- The pressure wall round a removable battery for a diving vehicle.
- Datum: its front end face; distances run aft.
- Both ends take a screwed cap: M111 x 1 thread from 11.6 to 16.5 mm inside the end, a 112.04 mm spigot, and O-rings of 2 mm cord at 3 and 6.8 mm on a 109 mm root. Each spigot is 16.5 mm long.
- Contents: a cell pack hung from the front cap. Its guide rims are 109.4 mm across, and its last screw heads reach 133.5 mm.
- Outside: it slides through a collar of 116.6 mm bore.
- Loads: 1 MPa of water outside; 120 N of pull between the caps.
- Salt water, and wet decks during battery changes.
- Wanted: 3,000 a year.

Pack and rear cap set the length: 133.5 + 16.5 = 150 mm, and 5 mm to spare makes 155. The collar allows 116.6 mm, so the outside is 116 mm; the pack needs a 110 mm bore. That leaves a 3 mm wall.

Where it holds pressure, the wall is thinnest at the seal bores, 112.2 mm across, where 1.9 mm is left: 1.0 x 58/1.9 = 31 MPa. As an endless tube the 3 mm wall would buckle at 2 x 69,000/0.89 x (3/113)³ = 2.9 MPa, so pressure does not ask for more.

I start from 6061 tube, which needs little boring. Each half is turned inside and out in one chucking, so that seal bore, thread and wall run true to each other. Both ends are alike, so the tube can go in either way round. Each mouth has a shallow cone that leads the O-rings in, and a groove behind the thread lets the tool run out. Hard anodising protects it.

The model, in build123d:

```python
"""Capsule tube."""

from build123d import *

HULL_R = 58
HULL_BORE_R = 55
SEAL_BORE_R = 56.1
HULL_THREAD = 111  # both caps are screwed in by the same joint, M111x1 behind two seals
END_MOUTH = [(56.7, 0), (SEAL_BORE_R, 1.5), (SEAL_BORE_R, 11), (HULL_THREAD / 2, 11.6)]
TUBE_LENGTH = 155
TUBE_OUTSIDE = [(57.7, 0), (HULL_R, 0.3), (HULL_R, TUBE_LENGTH / 2)]
TUBE_MOUTH = [*END_MOUTH, (HULL_THREAD / 2, 19.5), (HULL_BORE_R, 19.5)]
TUBE_RELIEF = (54.9, 55.7, 18.5, 2)


def half_section(points):
    """The sketch that a round piece is revolved from."""
    with BuildSketch(Plane.XZ) as section:
        with BuildLine():
            for a, b in zip(points, [*points[1:], points[0]]):
                if len(b) == 3:
                    RadiusArc(a[:2], b[:2], -b[2])
                elif a[:2] != b:
                    Line(a[:2], b)
        make_face()
    return section.sketch


def backward(points):
    """The same contour, run from its other end."""
    arcs = [(), *((-p[2],) if len(p) == 3 else () for p in points[:0:-1])]
    return [(*p[:2], *arc) for p, arc in zip(points[::-1], arcs)]


def to_axis(points):
    return half_section([(0, points[0][1]), *points, (0, points[-1][1])])


def groove(inner, outer, middle, width):
    low, high = middle - width / 2, middle + width / 2
    return half_section([(inner, low), (outer, low), (outer, high), (inner, high)])


def turned(outside, inside=(), grooves=()):
    """A piece that the lathe alone shapes, or the blank of one."""
    with BuildPart() as piece:
        revolve(half_section([*outside, *backward(inside)]) if inside else to_axis(outside), Axis.Z)
        for sizes in grooves:
            revolve(groove(*sizes), Axis.Z, mode=Mode.SUBTRACT)
    return piece.part


with BuildPart() as tube:
    add(turned(TUBE_OUTSIDE, [*TUBE_MOUTH, (HULL_BORE_R, TUBE_LENGTH / 2)], [TUBE_RELIEF]))
    mirror(about=Plane.XY.offset(TUBE_LENGTH / 2))

result = tube.part
```
